A gear wheel in a servo has to reach down round the bush that supports its own axis. Z is up from the wheel's lower face; all sizes in mm.
- Driven by a pinion of 11 teeth, module 0.3, 20 degrees, shift +0.6, tip 4.2, at 6.6 centres, with teeth free from z −1.05 to 1.4. Reduction 3 to 1.
- Carrying pinion on its axis: 9 teeth, module 0.3, shift +0.5, turned down to 3.1 across from z 1.45 to 3.45, then a step. A 2 mm trunnion continues below.
- Fixed boss on its axis: 5 across, up to z 1.3, its bush up to z 1.4. The floor round it is at z −0.15.
- Another pinion, 6 across, turns at 6.6 from the axis above z 1.45.
- 0.12 N m at stall, reversing; 1,820 rpm; greased.
- Quantity: 5,000 a year.

The boss takes the place where a flat wheel would have its hub, so I make the wheel a hat. The toothed brim runs round the boss and the crown above grips the pinion.

The brim has 33 teeth and is 1.3 mm wide, which keeps it 0.15 mm below the neighbouring pinion. The hollow is 5.3 mm across and 1.45 mm deep, 0.15 mm a side round the boss. The crown is 6.8 mm across: that pinion's tips come within 3.6 mm of the axis, so 0.2 mm stays free. The wall between is 0.75 mm.

The tooth force is 0.12 / 0.00495, about 24 N, and the thin wall passes on all the torque. Hardened 42CrMo4 suits both. The blank is turned hollow side out, then notched and hobbed.

The 2 mm crown is notched to the carrying pinion's nine teeth, so they carry the torque. The countersink is on top, where the pinion enters.

CAD program (build123d, mm):

```python
"""Second wheel. Hat-shaped: its hollow covers the fixed boss on its axis."""

from math import acos, cos, hypot, pi, radians, sin, tan
from typing import NamedTuple
from build123d import *

class Gear(NamedTuple):
    module: float
    teeth: int
    shift: float
    tip_d: float

    @property
    def pitch_r(self):
        return self.module * self.teeth / 2

    @property
    def root_r(self):
        return self.pitch_r - self.module * (1.25 - self.shift)


class Stub(NamedTuple):
    """The turned-down teeth of a pinion, and the bore of its wheel that is notched for them."""
    d: float
    pilot_d: float


PRESSURE_ANGLE, BACKLASH = 20, 0.01  # backlash: off each gear's teeth
SECOND_WHEEL = Gear(0.3, 33, -0.6, 10.1)
SECOND_PINION = Gear(0.3, 9, 0.5, 3.5)
LEAD_IN = 0.2
SECOND_STUB = Stub(3.1, 2.6)
STUB_PRESS, NOTCH_PLAY, NOTCH_R = 0.015, 0.01, 0.05  # on the stub's diameter; across a notch; its corners, as round as the tumbled teeth's
EDGE = 0.1  # chamfer of tooth ends; also what the countersink's mouth adds to the stub's diameter
SECOND_WIDTH = 1.3
HAT_D, HAT_HOLLOW_D, HAT_DEPTH, HAT_CROWN = 6.8, 5.3, 1.45, 2  # second wheel
ON_BASE = (Align.CENTER, Align.CENTER, Align.MIN)


def polar(r, angle):
    return r * cos(angle), r * sin(angle)


def half_tooth(gear, r, backlash):
    """Half the angle that an involute tooth fills at radius r."""
    angle = radians(PRESSURE_ANGLE)
    roll = acos(min(1, gear.pitch_r * cos(angle) / r))
    thickness = pi / 2 + 2 * gear.shift * tan(angle) - backlash / gear.module
    return thickness / gear.teeth + (tan(angle) - angle) - (tan(roll) - roll)


def teeth(gear, backlash=BACKLASH):
    """A spur gear's outline, with a tooth on +X."""
    tip, root = gear.tip_d / 2, gear.root_r
    foot = max(root, gear.pitch_r * cos(radians(PRESSURE_ANGLE)))
    pitch, at_foot, at_tip = 2 * pi / gear.teeth, half_tooth(gear, foot, backlash), half_tooth(gear, tip, backlash)
    with BuildSketch() as outline:
        with BuildLine():
            for middle in (k * pitch for k in range(gear.teeth)):
                for side in (-1, 1):
                    ThreePointArc(*[polar(r, middle + side * half_tooth(gear, r, backlash)) for r in (foot, (foot + tip) / 2, tip)])
                    if foot > root:
                        Line(polar(root, middle + side * at_foot), polar(foot, middle + side * at_foot))
                ThreePointArc(polar(tip, middle - at_tip), polar(tip, middle), polar(tip, middle + at_tip))
                ThreePointArc(polar(root, middle + at_foot), polar(root, middle + pitch / 2), polar(root, middle + pitch - at_foot))
        make_face()
    return outline.sketch


def notches(pinion, stub):
    """The broached bore that takes a pinion's turned-down teeth: it follows their flanks, and is tight on their tips only."""
    flanks, tight_r = teeth(pinion, BACKLASH - NOTCH_PLAY), (stub.d - STUB_PRESS) / 2
    with BuildSketch() as outline:
        add(flanks)
        with Locations(Rot(0, 0, 180 / pinion.teeth)):
            Circle(tight_r, mode=Mode.INTERSECT)
        fillet([v for v in outline.vertices() if hypot(v.X, v.Y) > tight_r - 1e-4], NOTCH_R)
        Circle(stub.pilot_d / 2)
    return outline.sketch


def tooth_end(tip_d, z, way):
    """What the chamfer takes from the ends of teeth that run up (1) or down (-1) from z."""
    with BuildPart() as ring:
        with BuildSketch(Plane.XZ):
            Polygon((tip_d / 2 - EDGE, z), (tip_d / 2 + EDGE, z), (tip_d / 2 + EDGE, z + 2 * way * EDGE), align=None)
        revolve(axis=Axis.Z)
    return ring.part


def notched_hole(pinion, stub, depth):
    """From z = 0 upward, with the countersink by which the pinion enters."""
    outline, mouth = notches(pinion, stub), stub.d + EDGE
    with BuildPart() as hole:
        extrude(outline, depth)
        Cone(mouth / 2, 0, mouth / 2, align=ON_BASE)
    return hole.part


outline, end, hole = teeth(SECOND_WHEEL), tooth_end(SECOND_WHEEL.tip_d, 0, 1), notched_hole(SECOND_PINION, SECOND_STUB, HAT_CROWN)
with BuildPart() as wheel:
    extrude(outline, SECOND_WIDTH)
    add(end, mode=Mode.SUBTRACT)
    Cylinder(HAT_D / 2, HAT_DEPTH + HAT_CROWN, align=ON_BASE)
    chamfer(wheel.edges().group_by(Axis.Z)[-1], LEAD_IN)
    Cylinder(HAT_HOLLOW_D / 2, HAT_DEPTH, align=ON_BASE, mode=Mode.SUBTRACT)
    with Locations(Location((0, 0, HAT_DEPTH + HAT_CROWN), (180, 0, 0))):
        add(hole, mode=Mode.SUBTRACT)

result = wheel.part
```
